- Sets the distance between the inner rings of two ball bearings in a free-running vehicle wheel.
- Bearings: 6804, 20 x 32 x 7 mm. The flat of their inner rings reaches from 20.6 to 23.8 mm in diameter.
- A land in the wheel's bore, 2 mm wide and 29.5 mm inside, holds the outer rings apart.
- The axle is 20 mm in diameter and stands still, as do the inner rings.
- A cap with two M4 screws clamps both inner rings endwise against the axle's shoulder. At 2 N m each, that is about 2 x 2 / (0.2 x 0.004) = 5 kN.
- The clamping must not load the balls.
- Fitted by hand from the wheel's open side, after the first bearing. Clean room.
- Quantity: 600 a year.

The length matters most here. The outer rings are held 2 mm apart, so the inner rings must be too. With a shorter spacer, the cap would draw the inner rings together and press the balls against their tracks. The spacer is therefore 2 mm long.

It is turned from 303 stainless bar, which cuts cleanly and doesn't rust where nobody can see it. The bore is 20.2 mm, so it drops over the 20 mm axle without sticking. The outside is 23 mm, which stays within the flat of the inner rings and can't rub on a seal or an outer ring.

One end has 0.3 mm chamfers, inside and out. That is the smallest bearing face, from 20.8 to 22.4 mm in diameter, or 54 mm². The clamping force puts 5000 / 54 = 93 MPa on it, which this steel bears without yielding, so the length stays true.

CAD program (FreeCAD, mm):

```python
"""Idler spacer. The axle cap clamps both inner rings on it."""

import FreeCAD as App
import Part
from FreeCAD import Vector

AXLE_D = 20
IDLER_LAND = (8, 10)


def make_turned_spacer(inside, outside, height):
    spacer = Part.makeCylinder(outside / 2, height).cut(Part.makeCylinder(inside / 2, height))
    top_edges = [e for e in spacer.Edges if e.BoundBox.ZMin > height - 0.01]
    return spacer.makeChamfer(0.3, top_edges)


result = make_turned_spacer(AXLE_D + 0.2, 23, IDLER_LAND[1] - IDLER_LAND[0])
Part.show(result)
```
